A handheld instrument gets put down on benches many times a day, and the foot of its grip takes the knocks. We want a replaceable piece under the heel to take them instead.

The datum is the foot's flat underside, midway between two M2.5 threaded inserts that stand 20 mm apart across the foot. From there the foot reaches about 19 mm to the rear and 17.5 mm to each side, with upright flanks; it runs on forward into a toe that stays uncovered. The instrument needn't stand up by itself. Fit one to each of 250 units a year. There is no budget for a mould, and the piece should match the painted nylon grip.

Knocks come from below and from the side, so the sole is a shallow tray rather than a flat plate: 37 mm long, 40 mm wide and 6 mm high. Its floor is 2 mm thick. Walls of 2.2 mm at the sides and 2 mm at the rear rise 4 mm round the heel, and the front is open for the toe.

The side walls leave 0.3 mm to the foot, enough for two printed and painted pieces. It is the two countersunk screws, 20 mm apart, that keep the sole from twisting; the walls would meet the foot only after a turn of about 1°.

Without a mould I sinter it from PA12, lying flat, and paint it like the grip. Two M2.5 screws are countersunk into the floor, so their heads don't scratch the bench. The lower edge has a 0.6 mm chamfer. There is also a 2 mm cross hole through the side walls.

The part in FreeCAD (millimetres):

```python
"""Sole.

The underside lies on z = 0 and +x points to the rear. The brief's datum, on the foot's underside midway between the
inserts, is at (66, 0, 2).
"""

import math
import FreeCAD as App
import Part
from FreeCAD import Vector

WALL = 2
GAP = 0.3  # between printed pieces that nest
SIDES = (-1, 1)
CLEAR = {2: 2.4, 2.5: 2.9, 3: 3.4, 4: 4.5}
SUNK_HEAD = {2: 4.48, 2.5: 5.6, 3: 6.72}
GRIP_HALF_L, GRIP_HALF_W, GRIP_R = 19, 15, 11.5
HANDLE = (-GRIP_HALF_L, GRIP_HALF_L, GRIP_HALF_W, GRIP_R, GRIP_R)
GRIP_ROWS = [(-6, -44.5, 13, 17.5, 13, 4), (10, -43, 15.5, 17.5, 13, 4), (21, -41, 18, 17, 13, 7), (25, -37.5, 18.7, 16.5, 13, 9), (28, -29, 19, 15.5, 12.5, 10.5), (32, -21.5, 19, 15, 12, 11.5), (38, *HANDLE), (122, *HANDLE)]
FOOT_Z = 2
SOLE_X, SOLE_HALF, SOLE_H = (51, 88), 20, 6
SOLE_SCREWS = [(66, s * 10) for s in SIDES]
SOLE_HOLE_D, SOLE_HOLE_X = 2, 69


def rounded_plan(front, rear, half, front_r, rear_r):
    """A rectangle along x with one radius on its front corners and another on its rear ones."""
    f = front_r * (1 - math.sqrt(0.5))
    r = rear_r * (1 - math.sqrt(0.5))
    edges = [
        Part.LineSegment(Vector(front + front_r, -half, 0), Vector(rear - rear_r, -half, 0)),
        Part.Arc(Vector(rear - rear_r, -half, 0), Vector(rear - r, -half + r, 0), Vector(rear, -half + rear_r, 0)),
        Part.LineSegment(Vector(rear, -half + rear_r, 0), Vector(rear, half - rear_r, 0)),
        Part.Arc(Vector(rear, half - rear_r, 0), Vector(rear - r, half - r, 0), Vector(rear - rear_r, half, 0)),
        Part.LineSegment(Vector(rear - rear_r, half, 0), Vector(front + front_r, half, 0)),
        Part.Arc(Vector(front + front_r, half, 0), Vector(front + f, half - f, 0), Vector(front, half - front_r, 0)),
        Part.LineSegment(Vector(front, half - front_r, 0), Vector(front, -half + front_r, 0)),
        Part.Arc(Vector(front, -half + front_r, 0), Vector(front + f, -half + f, 0), Vector(front + front_r, -half, 0)),
    ]
    return Part.Face(Part.Wire([e.toShape() for e in edges]))


def sunk_hole(d, depth):
    """A countersunk clearance hole, from z = 0 down."""
    sink = (SUNK_HEAD[d] - CLEAR[d]) / 2
    hole = Part.makeCylinder(CLEAR[d] / 2, depth, Vector(0, 0, -depth))
    cone = Part.makeCone(CLEAR[d] / 2, SUNK_HEAD[d] / 2, sink, Vector(0, 0, -sink))
    head = Part.makeCylinder(SUNK_HEAD[d] / 2, 1)
    return hole.multiFuse([cone, head]).removeSplitter()


sole = rounded_plan(*SOLE_X, SOLE_HALF, 1, 3).extrude(Vector(0, 0, SOLE_H))
sole = sole.makeChamfer(0.6, [e for e in sole.Edges if e.CenterOfMass.z < 0.01])

pocket = rounded_plan(0, SOLE_X[1] - WALL, GRIP_ROWS[0][3] + GAP, 1, 3).extrude(Vector(0, 0, SOLE_H))
sole = sole.cut(pocket.translated(Vector(0, 0, FOOT_Z)))

screw_hole = sunk_hole(2.5, FOOT_Z).rotated(Vector(0, 0, 0), Vector(1, 0, 0), 180)
for x, y in SOLE_SCREWS:
    sole = sole.cut(screw_hole.translated(Vector(x, y, 0)))

cross_hole = Part.makeCylinder(
    SOLE_HOLE_D / 2,
    2 * SOLE_HALF + 2,
    Vector(SOLE_HOLE_X, -SOLE_HALF - 1, (FOOT_Z + SOLE_H) / 2 - GAP),
    Vector(0, 1, 0),
)
sole = sole.cut(cross_hole)

result = sole.removeSplitter()
Part.show(result)
```
